- Carries a tracked chassis on the inside of its rubber belt. 1800 a year.
- The belt's running face is 104 wide. Two rows of guide horns stand on it, 28 apart inside and 56 over both, 20 high, tapering to 49 over both at the tips. The wheel must roll beside them and keep the belt from wandering.
- The axle is fixed, 55 above the running face, with a 30 mm collar.
- Two sealed 6205 bearings (25 × 52 × 15) sit on the axle, their facing sides 54 apart. Their inner rings are clamped against the collar; that clamp force must not pass through the balls.
- The plates beside the wheel are at least 100 apart.
- Load: up to 6.3 kN from the ground, with shocks, and about 3 kN more where the belt turns upward. Mud and grit.

Two rims with a deep groove between them let the horns pass and steer the belt. Turned from bar, over half the metal would end as chips, so at 1800 a year I cast it in ductile iron, which also takes shocks better than grey iron. The groove would lock in a mould opened along the axis, so the mould parts on a plane through the axis, and a core makes the bore.

The rims are 110 in diameter over a width of 98, at least 1 mm clear of each plate. The groove is 62 wide at the rim, 3 mm clear of the horns on each side, and goes down to a 64 mm neck, 3 mm below their tips. Its root has 6 mm fillets.

The bearing seats are turned to 51.985 mm, tight, because the outer rings turn under the load. The shoulders are 53.6 apart, 0.2 short of each bearing, and the circlip grooves stand 0.35 off. The clamped inner rings therefore never squeeze the balls.

The part in CadQuery (millimetres):

```python
"""Roller."""

import cadquery as cq

CAST_FILLET = 6
ROLLER_D, WHEEL_W = 110, 98
ROLLER_NECK_D, ROLLER_GROOVE_W, ROLLER_NECK_W = 64, 62, 54  # the horns pass between the rims
BEARING_D = 52
BEARING_W = 15
BEARING_SEAT = BEARING_D - 0.015  # M7: the outer ring turns under its load
BEARING_GAP = 54
WHEEL_BORE = 45
BEARING_OUT = BEARING_GAP / 2 + BEARING_W  # the bearings' outer faces, from the wheel's middle
SHOULDER_PLAY, CLIP_PLAY = 0.2, 0.35  # a wheel's shoulders and circlips stand off its bearings, so that the axle's bolts clamp the inner rings on the collar, never through the balls
WHEEL_SHOULDER, CLIP_AT = BEARING_GAP / 2 - SHOULDER_PLAY, BEARING_OUT + CLIP_PLAY
CHAMFER = 1
INTERNAL_CIRCLIP_GROOVE = 55  # groove diameter
CLIP_GROOVE_W = 2.15


def half_section(points):
    """Radius and height of each corner of a round piece, ready to revolve about z."""
    return cq.Workplane("XZ").polyline(points).close()


def mirrored(points):
    """The corners of an upper half, followed by those of the lower."""
    return points + [(r, -z) for r, z in reversed(points) if z]


def wheel_bore():
    """From the middle outward: the shoulder, the bearing's seat, the circlip's groove and the lead-in."""
    seat, groove, face = WHEEL_SHOULDER, CLIP_AT, WHEEL_W / 2
    return [(WHEEL_BORE / 2, seat), (BEARING_SEAT / 2, seat), (BEARING_SEAT / 2, groove), (INTERNAL_CIRCLIP_GROOVE / 2, groove), (INTERNAL_CIRCLIP_GROOVE / 2, groove + CLIP_GROOVE_W),
            (BEARING_SEAT / 2, groove + CLIP_GROOVE_W), (BEARING_SEAT / 2, face - CHAMFER), (BEARING_SEAT / 2 + CHAMFER, face)]


rim, face, edge = ROLLER_D / 2, WHEEL_W / 2, 2 * CHAMFER
roller = (
    half_section(mirrored(wheel_bore() + [(rim - edge, face), (rim, face - edge), (rim, ROLLER_GROOVE_W / 2), (ROLLER_NECK_D / 2, ROLLER_NECK_W / 2)]))
    .revolve(360, (0, 0, 0), (0, 1, 0))
    .edges("%CIRCLE")
    .filter(lambda e: abs(e.radius() - ROLLER_NECK_D / 2) < 0.01)
    .fillet(CAST_FILLET)
)

result = roller
```
